A tube of 25 mm swings between two plates 32 mm apart, on a pivot whose pads are 31.7 mm high, and this part must grip the tube and give the plates something solid to be squeezed onto. An M3 lock bolt crosses from plate to plate 17 mm to one side of the tube's axis; its 3.2 mm square neck stands up to 0.9 mm inside the plate's inner face, and a 3 x 1 mm O-ring on the bolt must be held there so that the bolt can't drop out. The grip on the tube is set with a key through a hole in the same plate, 17 mm to the other side of the axis. The worst landing pushes the bolt sideways with about 1 kN. The yearly need is 1,800.

The plates have to close on this part before they close on the pivot, so it is 31.9 mm high in a 32 mm gap. I mill it from 6061 bar, 10 mm thick, with profile, bore and slit cut in one set-up so that they stay true to each other.

The bore is 25.1 mm, and a 2 mm slit on one side lets an M3 screw draw it shut. That side is stepped down to 22 mm high. This leaves 5 mm under the plate for a 3 mm screw head, in line with the key hole.

The other side keeps its full height around the lock bolt, because the clamping force passes there. Its 3.2 mm hole opens into a pocket 4.7 mm wide and 2 mm deep. The square neck, 4.5 mm over its corners, turns freely in it, and the 5 mm O-ring below is squeezed and stays put.

CAD program (CadQuery, mm):

```python
"""Lock collar. The lock bolt passes at +y, with its head at +z like the pinch screw's, and its wing nut draws both plates onto the collar."""

import cadquery as cq

M3_HOLE = 3.2
TUBE_D = 25
GRIP_BORE = TUBE_D + 0.1  # of a slit collar or sleeve, before it is drawn shut
NECK_ROOM_D = 4.7
NECK_ROOM = 2
CLAMP_W = 42
CLAMP_T = 10
CLAMP_BOLT = 17
CLAMP_CORNER = 1.5
COLLAR_H, COLLAR_LUG, COLLAR_STEP, COLLAR_SLIT, COLLAR_FILLET = 31.9, 11, 11.5, 2, 2.6


def collar_blank():
    w, h = CLAMP_W / 2, COLLAR_H / 2
    upper = [(w, h), (-COLLAR_STEP, h), (-COLLAR_STEP, COLLAR_LUG), (-w, COLLAR_LUG)]
    blank = (
        cq.Workplane("YZ")
        .polyline(upper + [(y, -z) for y, z in reversed(upper)])
        .close()
        .extrude(CLAMP_T / 2, both=True)
    )
    blank = blank.edges("|X").edges(">>Y[1]").edges(">>Z[1] or >>Z[-2]").fillet(COLLAR_FILLET)
    blank = blank.edges("|X").edges(">Z or <Z").edges("<Y").fillet(CLAMP_CORNER)
    return blank.edges("|X").edges(">Y or <Y").fillet(1)


collar = (
    collar_blank()
    .cut(cq.Workplane("YZ").circle(GRIP_BORE / 2).extrude(CLAMP_T, both=True))
    .cut(cq.Workplane("XY").box(2 * CLAMP_T, CLAMP_W, COLLAR_SLIT).translate((0, -CLAMP_W / 2, 0)))
)

result = (
    collar.copyWorkplane(cq.Workplane("XY", origin=(0, 0, COLLAR_H / 2)))
    .pushPoints([(0, CLAMP_BOLT)])
    .cboreHole(M3_HOLE, NECK_ROOM_D, NECK_ROOM)
    .pushPoints([(0, -CLAMP_BOLT)])
    .hole(3)
    .pushPoints([(0, -CLAMP_BOLT)])
    .hole(M3_HOLE, COLLAR_H / 2)
)
```
